- A black cap that fills the opening on top of a white toy foot's toe. Colour must not rub off.
- Two a toy, 400,000 a year.
- Datum: f forward of an upright line 1 mm behind the middle of the leg's strut, z from the floor, on the foot's seam.
- The foot is split down the middle, and its halves close on the cap from both sides.
- Opening: faces forward and up at 45°, about 32 mm wide and 26 high, on a line through f 36, z 13. The curved skin round it is 1.8 mm thick behind. In front and at the sides, up to about z 22, it is raised 0.5 to 0.9 mm more, to shield the cap.
- A screw tube, 7.3 mm across, crosses beneath at f 40, z 10.5.
- The toe hits the floor first in many 850 mm drops, and children will press and pick at the cap. It must neither sink in nor come out.

Paint on a toe would wear through, so the cap is a black ABS moulding, and the foot's halves trap it without glue.

A flange 1.2 mm thick reaches 1.2 mm past the opening, 0.1 mm under the foot's skin. That stops fingers from pulling the cap out. Against a push inward, a 2.4 mm prop on the cap's middle line ends just short of the screw tube, so a blow goes into the strongest point of the toe. The prop stands 5.5 mm below the opening's middle, measured along the slope, so a push on the rear edge tips the cap about it until the front flange meets the skin. With 0.1 mm of play at the prop and 0.13 at that flange, 8 mm away, the rear edge sinks 0.1 + 18.5 x 0.23 / 8 = 0.6 mm. It stands only 0.3 mm proud, so it ends 0.3 mm below the skin: as drawn, the cap misses the need not to sink in. The prop must become 0.25 mm longer, with a rounded end that the tube can slide under as the foot closes. That takes up the 0.1 + 0.13 = 0.23 mm of play and holds the flange lightly against the skin. The prop's hole in the mould is deepened for it, in small steps, until the cap of a closed foot no longer rocks.

The face follows the curve of the toe's unraised skin, stands 0.3 mm proud of that and is 1.6 mm thick. In front and at the sides it so lies 0.2 to 0.6 mm below the raised skin, and only its rear edge stands out. The cap leaves its mould along the 45° line that the opening faces. Skin, flange and prop all draw that way, so the mould needs no slide. The flange is cut off 17.3 mm either side of the middle.

The part in FreeCAD (millimetres):

```python
"""Toe cap. Its flange lies under the skin of both foot halves, and a prop ends just short of the toe screw's tube.

The cap's origin is at f 36, z 13 on the seam; -y points forward and up at 45 degrees, the way the cap faces, and +z backward and up.
TOE, TOE_CAP_AT and FOOT_SCREWS are in the foot's own frame, where x is -f and z counts from the floor.
"""

import math
import FreeCAD as App
import Part
from FreeCAD import Vector

WALL = 1.8
DRAFT = 1  # degrees, on bosses, ribs and pockets
LEAN = 1.5  # degrees, of the skins beside their seams
GAP = 0.1  # round inserts
SMALL_HEAD = 4.4
WELL_WALL = 1.3
TOE = ((4, 22.5, -50.9, -6, 2.25), (12, 22, -49.8, -7, 2.25), (19, 19.3, -46.3, -9, 2.2), (23, 15.8, -42, -12, 2.2),
       (26, 10.5, -36.5, -16, 2.1), (27.6, 3.5, -30, -22.5, 2))
TOE_CAP = ((0, 16.1, 30), (15.8, 9.9, 0), (8.7, -0.6, 0), (6.2, -4.4, 8), (6, -11.8, 0), (0, -12, 0))
TOE_CAP_AT, TOE_CAP_H = (-36, 13), 0.3
TOE_CAP_FLANGE, TOE_CAP_T, TOE_CAP_BACK, TOE_CAP_HALF = 1.3, 1.2, 4.5, 17.3
FOOT_SCREWS = ((-40, 10.5, -2), (12, 11, -2))


def tan(degrees):
    return math.tan(math.radians(degrees))


def polar(radius, degrees):
    return radius * math.cos(math.radians(degrees)), radius * math.sin(math.radians(degrees))


def bisect(run, s):
    """How many values of a rising run are not beyond s."""
    return sum(1 for value in run if value <= s)


def accumulate(steps):
    """The running total, from 0."""
    run = [0]
    for step in steps:
        run.append(run[-1] + step)
    return run


def along(points, run, s):
    k = min(max(bisect(run, s) - 1, 0), len(points) - 2)
    t = (s - run[k]) / (run[k + 1] - run[k])
    return tuple(a + (b - a) * t for a, b in zip(points[k], points[k + 1]))


def spline(points, start, end):
    """A cubic through the points at parameters 0, 1, 2..., with exactly these derivatives at its ends."""
    last = len(points) - 1
    slopes = [start, *((b - a) * 0.5 for a, b in zip(points, points[2:])), end]
    for _ in range(50):
        for k in range(1, last):
            slopes[k] = ((points[k + 1] - points[k - 1]) * 3 - slopes[k - 1] - slopes[k + 1]) * 0.25
    poles = [points[0], points[0] + start * (1 / 3)]
    for k in range(1, last):
        poles.append(points[k] * 2 - points[k + 1] + (slopes[k] * 2 + slopes[k + 1]) * (1 / 3))
    poles += [points[-1] - end * (1 / 3), points[-1]]
    curve = Part.BSplineCurve()
    curve.buildFromPolesMultsKnots(poles, [4] + [1] * (last - 1) + [4], [float(k) for k in range(last + 1)], False, 3)
    return curve.toShape()


def oval(half, depth, power):
    """A closed section, widest on y = 0. Fullness 2 is an ellipse, 3 is squarish; both halves lean in from the seam."""
    slant = min(tan(LEAN) * depth, 0.6 * half)
    fine = []
    for k in range(201):
        c, s = polar(1, 180 * k / 200)
        rise = s ** (2 / power) if 0 < k < 200 else 0
        fine.append(((half - slant * rise) * math.copysign(abs(c) ** (2 / power), c), depth * rise))
    run = accumulate(math.dist(a, b) for a, b in zip(fine, fine[1:]))
    points = [Vector(*along(fine, run, run[-1] * k / 12), 0) for k in range(13)]
    start, end = [Vector(-slant, way * depth, 0).normalize() * (run[-1] / 12) for way in (1, -1)]
    return Part.Wire([spline([p * turn for p in points], start * turn, end * turn) for turn in (1, -1)])


def steps_of(rows):
    return [math.hypot(b[0] - a[0], max(abs(v - u) for u, v in zip(a[1:4], b[1:4]))) for a, b in zip(rows, rows[1:])]


def faired(rows, count=400):
    """Rows at even steps, on curves that pass through the given ones and never overshoot them."""
    steps = steps_of(rows)
    rates = [[(v - u) / h for u, v in zip(a, b)] for a, b, h in zip(rows, rows[1:], steps)]
    slopes = [rates[0], *([2 * p * q / (p + q) if p * q > 0 else 0 for p, q in zip(a, b)] for a, b in zip(rates, rates[1:])), rates[-1]]
    run, out = accumulate(steps), []
    for s in (run[-1] * i / count for i in range(count + 1)):
        k = min(bisect(run, s) - 1, len(steps) - 1)
        t, h = (s - run[k]) / steps[k], steps[k]
        out.append(tuple((1 + 2 * t) * (1 - t) ** 2 * a + t * (1 - t) ** 2 * h * p + t * t * (3 - 2 * t) * b + t * t * (t - 1) * h * q
                         for a, b, p, q in zip(rows[k], rows[k + 1], slopes[k], slopes[k + 1])))
    return out


def offset_rows(rows, wall, count):
    """Even rows of the surface that lies wall inside the given one (outside, if wall is negative)."""
    fine = faired(rows)
    heights, pick, inner = [r[0] for r in fine], min if wall > 0 else max, []
    low, high = heights[0], heights[-1] - wall
    for row in fine:
        z = low + (high - low) * (row[0] - heights[0]) / (heights[-1] - heights[0])
        near = fine[bisect(heights, z - abs(wall) - 1e-6):bisect(heights, z + abs(wall) + 1e-6)]
        ball = [math.copysign(math.sqrt(max(wall ** 2 - (r[0] - z) ** 2, 0)), wall) for r in near]
        inner.append((z, *(pick(r[i] - b for r, b in zip(near, ball)) for i in (1, 2, 3)),
                      *along(fine, heights, min(max(z, heights[0]), heights[-1]))[4:]))
    run = accumulate(steps_of(inner))
    return [along(inner, run, run[-1] * k / (count - 1)) for k in range(count)]


def foot_section(z, half, toe, heel, full):
    return oval((heel - toe) / 2, half, full).translated(Vector((toe + heel) / 2, 0, z))


def foot_skin(rows, wall=0):
    rows = offset_rows([(z, half, -toe, heel, full) for z, half, toe, heel, full in rows], wall, 12)
    return Part.makeLoft([foot_section(z, half, -toe, heel, full) for z, half, toe, heel, full in rows], True, False, False, 8)


def whole(half):
    return (*half, *((-x, z, r) for x, z, r in half[::-1] if x))


def oblong(x0, x1, z0, z1, radius=0):
    return ((x0, z0, radius), (x1, z0, radius), (x1, z1, radius), (x0, z1, radius))


def outline(points, y, grow=0):
    """A polygon with round corners (x, z, radius) at that y, grown outward."""
    corners = [Vector(p[0], y, p[1]) for p in points]
    hand = math.copysign(1, sum(a.cross(b).y for a, b in zip(corners, corners[1:] + corners[:1])))
    arcs, ends = [], []
    for k, corner in enumerate(corners):
        u, v = (corners[k - 1] - corner).normalize(), (corners[(k + 1) % len(corners)] - corner).normalize()
        half, inward, convex = math.acos(u.dot(v)) / 2, (u + v).normalize(), math.copysign(1, v.cross(u).y * hand)
        radius = max(points[k][2] + convex * grow, 0.2) if points[k][2] else 0
        corner = corner - inward * (convex * grow / math.sin(half))
        ends.append((corner + u * (radius / math.tan(half)), corner + v * (radius / math.tan(half))))
        middle = corner + inward * (radius / math.sin(half) - radius)
        arcs.append([Part.Arc(ends[-1][0], middle, ends[-1][1]).toShape()] if radius else [])
    edges = []
    for arc, a, b in zip(arcs, ends, ends[1:] + ends[:1]):
        edges += arc + [Part.LineSegment(a[1], b[0]).toShape()]
    return Part.Wire(edges)


def prism(points, y0, y1, draft=DRAFT, grow=0):
    """An outline from y0 to y1, narrowing by the draft (widening, if it is negative)."""
    return Part.makeLoft([outline(points, y0, grow), outline(points, y1, grow - abs(y1 - y0) * tan(draft))], True, True)


def rod(x, z, y0, y1, d, draft=0):
    """Round, d across at y0, widening by the draft toward y1."""
    length = abs(y1 - y0)
    return Part.makeCone(d / 2, d / 2 + length * tan(draft), length, Vector(x, y0, z), Vector(0, y1 - y0, 0))


# the cap leaves its mould forward and upward
CAP_PLACE = App.Placement(Vector(TOE_CAP_AT[0], 0, TOE_CAP_AT[1]),
                          App.Rotation(Vector(0, -1, 0), Vector(1, 0, -1), Vector(1, 0, 1), "ZXY"))


def toe_cap_prism(y, grow=0):
    """The cap's outline from y outward; it has its size at the skin."""
    return prism(whole(TOE_CAP), y, -25, grow=grow + (y + 8) * tan(DRAFT))


def toe(wall):
    """The toe's skin, as the cap lies."""
    return foot_skin(TOE, wall).transformed(CAP_PLACE.inverse().toMatrix())


x, z, _ = FOOT_SCREWS[0]
boss, under = CAP_PLACE.inverse().multVec(Vector(x, 0, z)), WALL + GAP

room = toe(1.3).common(toe_cap_prism(6, -1.2))
room = room.fuse(toe(under + TOE_CAP_T))
room = room.cut(rod(0, boss.z, boss.y - SMALL_HEAD / 2 - 0.3 - WELL_WALL, -25, 2.4, DRAFT))

cap = toe(-TOE_CAP_H).common(toe_cap_prism(TOE_CAP_BACK))
flange = toe(under).common(toe_cap_prism(TOE_CAP_BACK, TOE_CAP_FLANGE))
flange = flange.common(prism(oblong(-TOE_CAP_HALF, TOE_CAP_HALF, -20, 20), TOE_CAP_BACK + 1, -25))
cap = cap.fuse(flange).cut(room).removeSplitter()

result = cap
Part.show(result)
```
